A plug-in fan module needs a metal part across its air outlet that guards the blades, earths the module and latches it in a steel bay. Datum: module axis, z = 0 on the face toward the handle, y up.

- Bay: 41 mm square inside. Each side wall has a slot at mid-height whose front edge lies at z = 7 mm.
- The latch holds 25 N per side against a pull toward the handle and snaps in by itself.
- On each side a lever grips the latch spring at x = 18.2, z = 12, in an opening 8.6 mm wide. It moves that point 2.7 mm inward to release. The spring returns the lever, keeps it on its stop and needs no more than 4 N.
- The part is clamped between plastic frames, which reach in to x = 15.5 on each side; they leave the latch springs free beyond x = 17.
- Air openings up to 6 mm wide, within a radius of 18.5 mm.
- 3.5 mm holes on a 32 mm square; 1.8 mm pegs at (±17.4, −12.6).
- 100,000 a year.

Guard, earth contact and latch springs can all come from one strip, so I stamp a single part from 0.15 mm stainless steel, listed as 304, in a progressive die.

The guard is a honeycomb with cells 4.4 mm across flats and 0.5 mm webs. Ten fingers lean out 8.5°. Their crests reach 21.25 mm from the axis, so the bay presses them in by about 0.75 mm.

Each latch leaf is 13.2 mm wide. Slits free it back to x = 17, so its root bends too. A hooded barb, 1.05 mm high, stands 0.86 mm into the bay's slot. Its ramp faces the way in and its cut edge takes the pull. An 8 mm tongue reaches the lever.

The leaf sits leaning out 2°, which gives the barb its 0.86 mm. Bent to just that, it would leave the lever loose on its stop. So the die bends it 2° further out, to 4°, and the model shows it free like that. The lever then holds it in by 12 × tan 2° = 0.4 mm at the tongue; the force below allows for this.

I estimate 2.7 N at the tongue, which gives 2.7 × 12 / 0.0495 = 650 MPa. Soft 304 would take a set, and the hood's edge stretches 17%, so hard strip may split. Half-hard 301 should bear the bending, but its hoods must be tried; the grade must be settled before ordering.

The model, in FreeCAD:

```python
"""Shield."""

from math import cos, hypot, radians, sin, tan
import FreeCAD as App
import Part
from FreeCAD import Vector

FAN = 40
HOLE_PITCH, HOLE = 32, 3.5
DOWEL_AT = (17.4, 12.6)
DOWEL_HOLE = 1.9
SHEET, BEND_R, FOLD = 0.15, 0.3, 20
CELL_PITCH, CELL_WEB, GRILLE_R = 4.9, 0.5, 18.5
GRILLE_W, LEAF_ROOT = 31, 17  # beyond the grille's width, the plastic frames clamp the leaves' roots
FINGER_L, FINGER_FLARE, TIP_L, TIP_DIP, FINGER_R = 8, 8.5, 1.9, 4, 2
TOP_FINGER_W, TOP_FINGER_PITCH = 11.7, 12.95
SIDE_FINGER_W, SIDE_FINGER_Y = 10.6, 12.7
RELIEF, SLIT_R = 1, 0.3
LEAF_W, LEAF_L, LEAF_FLARE = 13.2, 8.4, 4  # the flare as the die bends it
LEAF_HELD = 2  # the lever holds the leaf in by so many degrees, and so stays on its stop; the tongue's X and END are as it sits
TONGUE_W, TONGUE_X, TONGUE_END, TONGUE_R = 8, 18.2, 14, 1
BARB_AT, BARB_L, BARB_W, BARB_H = 6.7, 2.5, 5, 1.05  # a hood, cut open in front; the louvre tool gives it flat flanks


def polar(r, angle):
    return r * cos(radians(angle)), r * sin(radians(angle))


def slope(angle):
    return tan(radians(angle))


def folded(*legs):
    """The middle line of a tab of the shield: out to the fold, then legs of (length, outward lean)."""
    points = [Vector(FOLD - RELIEF, 0, -SHEET / 2), Vector(FOLD, 0, -SHEET / 2)]
    for length, lean in legs:
        x, z = polar(length, 90 - lean)
        points.append(points[-1] + Vector(x, 0, z))
    return points


FINGER_LINE = folded((FINGER_L, FINGER_FLARE), (TIP_L, -TIP_DIP))
JOGGLE = folded((LEAF_L, LEAF_FLARE - LEAF_HELD))[-1]  # as the leaf sits
LEAF_LINE = folded((LEAF_L, LEAF_FLARE), (JOGGLE.x - TONGUE_X, LEAF_HELD - 90), (TONGUE_END - JOGGLE.z, LEAF_HELD))


def tab(line, width, tip_r):
    """A bent strip along that line, with a rounded tip."""
    edges = []
    at = Vector(FOLD - RELIEF, 0, -SHEET)
    for way in (line, line[::-1]):  # out along one face of the sheet, back along the other
        legs = [(b - a).normalize() for a, b in zip(way, way[1:])]
        sides = [Vector(-leg.z, 0, leg.x) * (SHEET / 2) for leg in legs]
        start, end = way[0] + sides[0], way[-1] + sides[-1]
        edges.append(Part.LineSegment(at, start).toShape())
        at = start
        for i, corner in enumerate(way[1:-1]):
            angle = legs[i].getAngle(legs[i + 1])
            reach = (BEND_R + SHEET / 2) * tan(angle / 2)
            bend = corner - legs[i] * reach + sides[i]
            bend_end = corner + legs[i + 1] * reach + sides[i + 1]
            rise = (bend_end - bend).Length / 2 * tan(angle / 4)
            crown = (bend + bend_end) * 0.5 + (legs[i] - legs[i + 1]).normalize() * rise
            edges.append(Part.LineSegment(at, bend).toShape())
            edges.append(Part.Arc(bend, crown, bend_end).toShape())
            at = bend_end
        edges.append(Part.LineSegment(at, end).toShape())
        at = end
    profile = Part.Face(Part.Wire(edges))
    strip = profile.translated(Vector(0, width / 2, 0)).extrude(Vector(0, -width, 0))
    tip = max(strip.Faces, key=lambda face: face.CenterOfMass.z)
    corners = [e for e in tip.Edges if abs(e.Vertexes[0].Y - e.Vertexes[-1].Y) < 1e-6]
    return strip.makeFillet(tip_r, corners)


def hood():
    """The barb's shape over a face; its cut end is at y = 0."""
    top = BARB_W / 2 - BARB_H
    flanks = [
        (-BARB_W / 2, -SHEET),
        (BARB_W / 2, -SHEET),
        (BARB_W / 2, 0),
        (top, BARB_H),
        (-top, BARB_H),
        (-BARB_W / 2, 0),
    ]
    ramp = [(0, -SHEET), (0, BARB_H), (-BARB_L, 0), (-BARB_L, -SHEET)]
    front = Part.makePolygon([Vector(x, 0, z) for x, z in flanks + flanks[:1]])
    side = Part.makePolygon([Vector(-BARB_W / 2, y, z) for y, z in ramp + ramp[:1]])
    return Part.Face(front).extrude(Vector(0, -BARB_L, 0)).common(Part.Face(side).extrude(Vector(BARB_W, 0, 0)))


def latch_leaf():
    wide, narrow = tab(LEAF_LINE, LEAF_W, TONGUE_R), tab(LEAF_LINE, TONGUE_W, TONGUE_R)
    cut = folded((BARB_AT, LEAF_FLARE))[-1]
    across = Vector(0, 1, 0)
    normal = Vector(1, 0, -slope(LEAF_FLARE)).normalize()
    barb = hood()
    barb.Placement = App.Placement(cut, App.Rotation(across, normal.cross(across), normal, "ZXY"))
    outward = normal * (SHEET / 2)
    beside_tongue = Part.makeBox(
        LEAF_L,
        LEAF_W,
        TONGUE_END,
        Vector((LEAF_LINE[2].x + LEAF_LINE[3].x) / 2 - LEAF_L, -LEAF_W / 2, LEAF_L / 2),
    )
    return (
        wide.cut(beside_tongue)
        .fuse(narrow)
        .removeSplitter()
        .fuse(barb.translated(outward))
        .removeSplitter()
        .cut(barb.translated(outward * -1))
    )


ROW = CELL_PITCH * sin(radians(60))
LATTICE = [(i * CELL_PITCH / 2, j * ROW) for i in range(-7, 8) for j in range(-4, 5) if (i + j) % 2]
CELLS = [centre for centre in LATTICE if hypot(*centre) < GRILLE_R + CELL_WEB / 2 and abs(centre[0]) < GRILLE_W / 2]
SLIT_W = SIDE_FINGER_Y - (SIDE_FINGER_W + LEAF_W) / 2


def honeycomb(centres):
    corner_r = (CELL_PITCH - CELL_WEB) / cos(radians(30)) / 2
    hexagon = Part.makePolygon([Vector(*polar(corner_r, 90 + 60 * i), -SHEET) for i in range(7)])
    cell = Part.Face(hexagon).extrude(Vector(0, 0, SHEET))
    disc = Part.makeCylinder(GRILLE_R, SHEET, Vector(0, 0, -SHEET))
    band = Part.makeBox(GRILLE_W, FAN, SHEET, Vector(-GRILLE_W / 2, -FAN / 2, -SHEET))
    return Part.makeCompound([cell.translated(Vector(x, y, 0)) for x, y in centres]).common(disc.common(band))


def slit(x, y):
    length = 2 * (FOLD - LEAF_ROOT)
    box = Part.makeBox(length, SLIT_W, SHEET, Vector(x - length / 2, y - SLIT_W / 2, -SHEET))
    upright = [e for e in box.Edges if abs(e.Vertexes[0].Z - e.Vertexes[-1].Z) > SHEET / 2]
    return box.makeFillet(SLIT_R, upright)


top_finger, side_finger = tab(FINGER_LINE, TOP_FINGER_W, FINGER_R), tab(FINGER_LINE, SIDE_FINGER_W, FINGER_R)
cells, leaf = honeycomb(CELLS), latch_leaf()
slits = [  # slits that lengthen the leaves
    slit(x, y) for x in (-FOLD, FOLD) for y in (-(LEAF_W + SLIT_W) / 2, (LEAF_W + SLIT_W) / 2)
]
holes = []
for i in (-1, 1):
    for j in (-1, 1):
        holes.append(Part.makeCylinder(HOLE / 2, SHEET, Vector(i * HOLE_PITCH / 2, j * HOLE_PITCH / 2, -SHEET)))
        holes.append(Part.makeCylinder(DOWEL_HOLE / 2, SHEET, Vector(i * DOWEL_AT[0], j * DOWEL_AT[1], -SHEET)))
shield = Part.makeBox(
    2 * (FOLD - RELIEF), 2 * (FOLD - RELIEF), SHEET, Vector(RELIEF - FOLD, RELIEF - FOLD, -SHEET)
)
for tool in holes + [cells] + slits:
    shield = shield.cut(tool)
tabs = [(top_finger, y, 90) for y in (-TOP_FINGER_PITCH, 0, TOP_FINGER_PITCH)]
tabs += [(side_finger, y, 0) for y in (-SIDE_FINGER_Y, SIDE_FINGER_Y)]
tabs += [(leaf, 0, 0)]
for part, y, angle in tabs:
    for turn in (angle, angle + 180):
        shield = shield.fuse(part.translated(Vector(0, y, 0)).rotated(Vector(0, 0, 0), Vector(0, 0, 1), turn))

result = shield.removeSplitter()
Part.show(result)
```
